Design the stiff core of a 3 g toy dart. Zero is the launcher's rear face, and forward is positive. A soft tip, 12.8 mm wide and 12 mm long, is formed round the front end from 64.2 mm on. It must hold against a 90 N pull, and if it is ever lost, 0.12 J must strike at no more than 2,500 J/m². The muzzle is 8.8 mm wide. When cocked, a slider with a 7.8 mm bore pushes at 40.5 mm with 10.8 N. The rear wall has an 8 mm hole with a fixed hook, whose edge is 1.8 mm from the dart's axis and whose back is undercut by 8°, measured level. The dart must catch on it when pushed in, and let go when a block, 7.5 to 13.9 mm behind zero, pushes it sideways. The hook lies 45° clockwise, seen from the muzzle, from an upper groove 1.9 mm wide, whose floor is 5.4 mm above the axis. Stay within 30 mm behind zero. Owners will cock it many times. 400,000 a year.

One piece has to be projectile, latch and latch spring, so it is moulded in acetal, which flexes repeatedly and slides well.

A rod 39 mm long, tapering from 3 to 2.6 mm, does the springing. Clearing the hook moves it by about 0.7 mm, which bends it to only about 6 MPa. Behind it a ribbed tail, 21 mm long and tapering from 5 to 3.9 mm, reaches past the block. Its barb has a radius of 2.5 mm, so it overlaps the hook by 0.7 mm, and its face is undercut by 8° to stay hooked.

The body is a cross of 1.3 mm ribs within 8.6 mm. Its upper rib rises to 5.25 mm as a key, so the barb always meets the hook. A 7.6 mm pilot centres the stem in the slider.

The head is a blunt disc of 8.4 mm. Its front edge is rounded by only 0.2 mm, so bared it strikes with a flat 8 mm wide: 0.12 J / 50.3 mm² = 2,390 J/m², within the limit. Rounded by 0.4 mm, like the back edge, it would have a flat only 7.6 mm wide: 0.12 J / 45.4 mm² = 2,640 J/m², 6% over. A 5.6 mm neck with an eye through it locks the rubber. The mould parts along the level ribs, so key and eye lie along the pull.

The model, in FreeCAD:

```python
"""Dart stem. Head, ribbed body with its key, shoulder, a tapered rod that springs, and the barbed tail.

y = 0 is the launcher's middle; its rear face, the brief's zero, is y = REAR (31.6). The dart flies toward -y, and z is up.
"""

import math
import FreeCAD as App
import Part
from FreeCAD import Vector

P = 12.7  # hole pitch of the kit to which the launcher belongs; the launcher is five pitches long
EDGE = 0.15  # less this at each end
REAR = 2.5 * P - EDGE
MUZZLE = -REAR
REAR_WALL = 5.5
RAKE = 8
SPRING_FITTED = 32
SLIDER_BORE = 7.8
SLIDER_LENGTH = 3
SPRING_SEAT = REAR - REAR_WALL
SPRING_FRONT = SPRING_SEAT - SPRING_FITTED
SHOULDER = SPRING_FRONT - SLIDER_LENGTH  # where the slider pushes the dart
STEM, STEM_RIB, STEM_DISC, ROD_ROOT, ROD_NECK = 8.6, 1.3, 1.6, 3, 2.6
KEY = 5.25
KEYWAY = 1.9
PILOT, PILOT_LENGTH = SLIDER_BORE - 0.2, 1.5  # centres the dart in the slider
ROOT = SHOULDER + PILOT_LENGTH  # of the rod that springs
TAIL, TAIL_END, TAIL_POINT, TAIL_LENGTH, TAIL_RIB = 5, 3.9, 2.6, 21, 1.6  # across the ribs at their front, their end and their chamfer
BARB_LENGTH, BARB_RAMP = 2.5, 3  # the barb fills the quarter between two ribs, and runs out behind
TIP_BACK = MUZZLE - 1
HEAD, HEAD_THICK, HEAD_AT, HEAD_NECK = 8.4, 1.4, 2.4, 5.6
HEAD_EYE = (2.6, 1.4)  # the rubber locks through the neck


def cruciform(size, thick, root, y0, y1):
    """Four ribs with round roots, from y0 to y1; the upright pair has draft."""
    length = y1 - y0
    outline = [(thick / 2 + 0.1, 0), (thick / 2 - 0.1, size), (0.1 - thick / 2, size), (-thick / 2 - 0.1, 0), (0.1 - thick / 2, -size), (thick / 2 - 0.1, -size)]
    points = [Vector(x, y0, z) for x, z in outline]
    upright = Part.Face(Part.makePolygon(points + points[:1])).extrude(Vector(0, length, 0))
    level = Part.makeBox(2 * size, length, thick, Vector(-size, y0, -thick / 2))
    ribs = upright.fuse(level).removeSplitter()
    roots = [e for e in ribs.Edges
             if abs(e.Length - length) < 1e-4 and abs(e.CenterOfMass.x) < thick and 0.1 < abs(e.CenterOfMass.z) < thick]
    return ribs.makeFillet(root, roots)


def spun(*profile, seam=226):
    """A solid of revolution about y, from its radii and their places. Its seam is at an angle from z, by default between two ribs."""
    a = math.radians(seam)
    outline = [(0, profile[0][1]), *profile, (0, profile[-1][1])]
    points = [Vector(r * math.sin(a), y, r * math.cos(a)) for r, y in outline]
    return Part.Face(Part.makePolygon(points + points[:1])).revolve(Vector(0, 0, 0), Vector(0, 1, 0), 360)


def dart_head():
    """The end of the stem that lies in the tip, from the tip's back at y = 0."""
    back, front = -HEAD_AT, -HEAD_AT - HEAD_THICK
    head = spun((HEAD / 2, front), (HEAD / 2, back), (HEAD_NECK / 2, back), (HEAD_NECK / 2, 0))
    for y, radius in ((front, 0.2), (back, 0.4)):  # the front keeps a flat 8 wide, which spreads the blow if the tip is lost
        rim = [e for e in head.Edges
               if isinstance(e.Curve, Part.Circle) and e.Curve.Radius > HEAD_NECK / 2 + 0.1 and abs(e.CenterOfMass.y - y) < 0.01]
        head = head.makeFillet(radius, rim)
    r = HEAD_EYE[1] / 2
    x = HEAD_EYE[0] / 2 - r
    y = -HEAD_AT / 2
    eye = Part.Wire([
        Part.LineSegment(Vector(-x, y - r, -HEAD), Vector(x, y - r, -HEAD)).toShape(),
        Part.Arc(Vector(x, y - r, -HEAD), Vector(x + r, y, -HEAD), Vector(x, y + r, -HEAD)).toShape(),
        Part.LineSegment(Vector(x, y + r, -HEAD), Vector(-x, y + r, -HEAD)).toShape(),
        Part.Arc(Vector(-x, y + r, -HEAD), Vector(-x - r, y, -HEAD), Vector(-x, y - r, -HEAD)).toShape(),
    ])
    return head.cut(Part.Face(eye).extrude(Vector(0, 0, 2 * HEAD)))


def dart_tail():
    """Four ribs that rise out of the rod on ramps and taper to the end. Toward the hook they begin with a step instead, the barb."""
    crest, end = REAR + BARB_LENGTH, REAR + TAIL_LENGTH
    barb = spun((TAIL / 2, REAR - 1), (TAIL / 2, crest), (ROD_NECK / 2, crest + BARB_RAMP))
    z = -TAIL_RIB / 2
    quarter = Part.makePolygon([
        Vector(0, REAR, z),
        Vector(TAIL, REAR - TAIL * math.tan(math.radians(RAKE)), z),  # the barb's face is raked
        Vector(TAIL, REAR + TAIL_LENGTH / 2, z),
        Vector(0, REAR + TAIL_LENGTH / 2, z),
        Vector(0, REAR, z),
    ])
    barb = barb.common(Part.Face(quarter).extrude(Vector(0, 0, TAIL)))
    tail = spun((ROD_NECK / 2, REAR), (TAIL / 2, crest), (TAIL_END / 2, end - 1), (TAIL_POINT / 2, end))
    tail = tail.common(cruciform(TAIL, TAIL_RIB, 0.3, REAR, end))
    return tail.fuse(barb).removeSplitter()


# the seams of the body and its discs lie inside the key
barrel = spun((STEM / 2, TIP_BACK), (STEM / 2, SHOULDER), seam=0)
key = Part.makeBox(KEYWAY, SHOULDER - TIP_BACK, KEY, Vector(-KEYWAY / 2, TIP_BACK, 0))
body = cruciform(KEY, STEM_RIB, STEM_RIB / 2, TIP_BACK, SHOULDER)
body = body.common(barrel.fuse(key)).removeSplitter()
lead = [e for e in body.Edges if abs(e.CenterOfMass.z - KEY) < 1e-4 and abs(e.CenterOfMass.y - SHOULDER) < 1e-4]
body = body.makeChamfer(0.4, lead)  # leads the key into its groove

front_disc = spun((STEM / 2, TIP_BACK), (STEM / 2, TIP_BACK + STEM_DISC), seam=0)
shoulder_disc = spun((STEM / 2, SHOULDER - STEM_DISC), (STEM / 2, SHOULDER), seam=0)
rod = spun((PILOT / 2, SHOULDER), (PILOT / 2, ROOT - 0.5), (PILOT / 2 - 0.5, ROOT), (ROD_ROOT / 2, ROOT),
           (ROD_NECK / 2, REAR - 2), (ROD_NECK / 2, REAR))
stem = body.fuse([front_disc, shoulder_disc]).removeSplitter()
stem = stem.fuse(rod).removeSplitter()
stem = stem.fuse([dart_head().translated(Vector(0, TIP_BACK, 0)), dart_tail()]).removeSplitter()

result = stem
Part.show(result)
```
